In a hydraulic swivel the rotor hangs on a ball bearing near the top of the housing. A valve manifold is bolted on above. One part must keep the bearing down and centre the manifold.

Datum: the housing's top face.

- Bearing seat: 52 mm bore. The bearing's upper face lies 15 mm down, and its outer ring's face runs from 45 to 52 mm.
- The rotor's end and its retaining ring turn within 34 mm and rise 5 mm above the bearing.
- Manifold: a recess 52 mm wide and 3 mm deep in its underside, above the seat. It must seat on the housing, never on this part.
- The bearing may lift by 0.5 mm at most.
- Upward shocks of about 0.5 kN.
- 200 a year.

The space between bearing and manifold is 15 + 3 = 18 mm high. A turned cup of C45, 17.7 mm high, fills it with 0.3 mm of play. The manifold therefore always lands on the housing, and the bearing can't lift further than allowed.

The outside is 51.94 mm. That slides into the seat and the manifold's recess alike, and the 2.7 mm that stand proud centre the manifold without dowels.

Underneath, a hollow 45 mm wide and 8 mm deep leaves a rim that touches only the bearing's outer ring. It clears the turning rotor end by 3 mm. The top stays solid, 9.7 mm thick, and closes the bearing off.

Rim, hollow and outside are turned from one end before the cup is parted off, so they run true. The top is then faced to the height of 17.7 mm, because a pip or excess length left by the parting tool would use up the play and lift the manifold. The edges have 0.5 mm chamfers to enter both bores.

The part in CadQuery (millimetres):

```python
"""Swivel cover. z runs up from the rim's face on the bearing, 15 mm below the housing's top face.

SWIVEL_TOP, SWIVEL_BEARING_Z and CIRCLIP_Z count from a level 50 mm below that top face.
"""

import cadquery as cq

SWIVEL_TOP = 50
SWIVEL_BEARING = (25, 52, 15)
SWIVEL_BEARING_Z = 20
CIRCLIP_Z = SWIVEL_BEARING_Z + SWIVEL_BEARING[2]
COVER_PROUD, COVER_PLAY = 3, 0.3  # pilot of the manifold, which seats on the housing alone
COVER_H = SWIVEL_TOP + COVER_PROUD - COVER_PLAY - CIRCLIP_Z

recess = cq.Workplane("XY").circle(45 / 2).extrude(8)

result = (
    cq.Workplane("XY")
    .circle((SWIVEL_BEARING[1] - 0.06) / 2)
    .extrude(COVER_H)
    .cut(recess)
    .faces("<Z or >Z")
    .edges()
    .chamfer(0.5)
)
```
